- Brings disinfectant up the middle of a spray funnel to a small jet, which is unscrewed from above for cleaning.
- Datum: the jet's seat, heights downward.
- Jet: stainless steel 316, M5 stud, 7 long.
- The funnel has a hub with a 7.1 bore, from 0.5 to 10 below the seat. Nothing else supports the holder.
- Round it, air flows up a passage 22 wide at its narrowest. The funnel's stem ends 66 below the seat.
- A rubber tube, 6 outside and 4 inside, brings up to 170 ml/min. It is pushed on by hand from below, with the funnel in place.
- The holder goes in from below and must stay at its height when the jet is tightened.
- One for each of 200 sprayers a year.

The tube has to be reachable by fingers, yet the funnel's stem hides the first 66 mm. The holder is therefore 76 long, and exactly its 10 mm barb stands out below the stem.

The body is 8 mm, slim enough to leave most of the 22 mm passage to the air. Its top 10 mm is reduced to 7 for the hub. The step stops against the hub's underside and sets the height, and the 0.1 left in the bore takes adhesive. The top ends 0.5 above the hub, so the jet tightens against steel and does not squeeze the funnel.

The M5 thread is 9 deep for a 7 mm stud. A 2.8 bore carries 170 ml/min at only 0.46 m/s. The barb swells to 4.8 for the 4 mm tube.

Stainless 316 withstands the disinfectant. The jet is of 316 too, and dry threads of this pair gall and can seize, so the stud gets a little anti-seize paste each time it is screwed in. All the shapes are round, so it is turned and drilled from both ends.

The model, in FreeCAD:

```python
"""Jet holder. Heights run upward from the barb's lower end; the jet's seat is at 76."""

import FreeCAD as App
import Part
from FreeCAD import Vector

PITCH = {3: 0.5, 4: 0.7, 5: 0.8, 6: 1, 8: 1.25}  # ISO 261, coarse
BARB_L = 10
BARB_D = 4.2
HOLDER_D, HOLDER_L, HOLDER_BORE, HOLDER_SEAT, HOLDER_SEAT_L, HOLDER_THREAD = 8, 76, 2.8, 7, 10, 9


def bore(shape, d, z0, z1):
    return shape.cut(Part.makeCylinder(d / 2, z1 - z0, Vector(0, 0, z0)))


def turned(*points):
    """A profile of (radius, height) revolved about the Z axis."""
    profile = Part.makePolygon([Vector(r, 0, z) for r, z in points + points[:1]])
    return Part.Face(profile).revolve(Vector(0, 0, 0), Vector(0, 0, 1), 360)


def tapped(shape, d, deep, top):
    """Blind thread down into a face, with its deeper core hole."""
    shape = bore(shape, d, top - deep, top)
    return bore(shape, round(d - PITCH[d] + 0.01, 1), top - deep - 3 * PITCH[d], top)


BARB = [(1.8, 0), (2.4, 4), (BARB_D / 2, 4), (BARB_D / 2, BARB_L)]
HOLDER_TOP = [(HOLDER_D / 2, HOLDER_L - HOLDER_SEAT_L), (HOLDER_SEAT / 2, HOLDER_L - HOLDER_SEAT_L), (HOLDER_SEAT / 2, HOLDER_L - 0.3), (HOLDER_SEAT / 2 - 0.3, HOLDER_L)]

holder = turned((0, 0), *BARB, (HOLDER_D / 2, BARB_L), *HOLDER_TOP, (0, HOLDER_L))
holder = tapped(holder, 5, HOLDER_THREAD, HOLDER_L)
holder = bore(holder, HOLDER_BORE, 0, HOLDER_L)

result = holder
Part.show(result)
```
